A small indoor quadcopter, 52 g, stands on the flat ends of its four motor cups, and each cup needs a foot that is kind to tables and doesn't slide. That makes 800,000 feet a year.

Measure from the cup's flat underside, which is 8.4 mm across. In its middle is a 3.2 mm hole through a 1.0 mm wall. Above the wall there is 4 mm of height before the motor's leads. The craft's belly hangs 1.2 mm higher than the cup's underside, and I want at least 2.5 mm between belly and floor. Standing, each foot carries 0.13 N; a crooked landing puts the whole craft on one. Assembly pushes the feet in from below by hand, with no glue.

Natural rubber gives the grip and softness, and it lets the foot hold itself in, so pad and fastening are one moulded piece.

The pad is 8.6 mm across, just covering the cup's end, and 1.8 mm thick. That puts the belly 1.2 + 1.8 = 3.0 mm above the floor. Its lower edge is rounded to 0.7 mm.

A 3.2 mm stem fills the hole and is 1.0 mm long, the thickness of the wall. Above it a 4.2 mm barb catches 0.5 mm all round on the inside. The barb tapers to 2.6 mm at its tip, so it finds the hole and squeezes through under a thumb. It rises 1.4 mm above the wall, well short of the leads. The same stretch lets the barb strip out of a plain two-part mould.

CAD program (FreeCAD, mm):

```python
"""Foot, as it stands: z = 0 is the floor, and the cup's underside rests on the pad at z = FOOT_H."""

import FreeCAD as App
import Part
from FreeCAD import Vector

SEAM = 22  # height above the floor of the seam round the craft's body, from which the cup's heights count
WALL = 1.0
POD = [(4.2, -20.2), (5.65, -12), (6.3, 0.5)]  # the motor cup's radius and its height from the seam, from its flat end up
FOOT_D, FOOT_H, FOOT_STEM, FOOT_BARB = 8.6, SEAM + POD[0][1], 3.2, 4.2

neck = FOOT_H + WALL
pad = Part.makeCylinder(FOOT_D / 2, FOOT_H)
pad = pad.makeFillet(0.7, [e for e in pad.Edges if e.CenterOfMass.z < 0.01])

# barbed stem
stem = Part.makeCylinder(FOOT_STEM / 2, WALL, Vector(0, 0, FOOT_H))
barb = Part.makeCylinder(FOOT_BARB / 2, 0.3, Vector(0, 0, neck))
tip = Part.makeCone(FOOT_BARB / 2, FOOT_STEM / 2 - 0.3, 1.1, Vector(0, 0, neck + 0.3))

result = pad.multiFuse([stem, barb, tip]).removeSplitter()
Part.show(result)
```
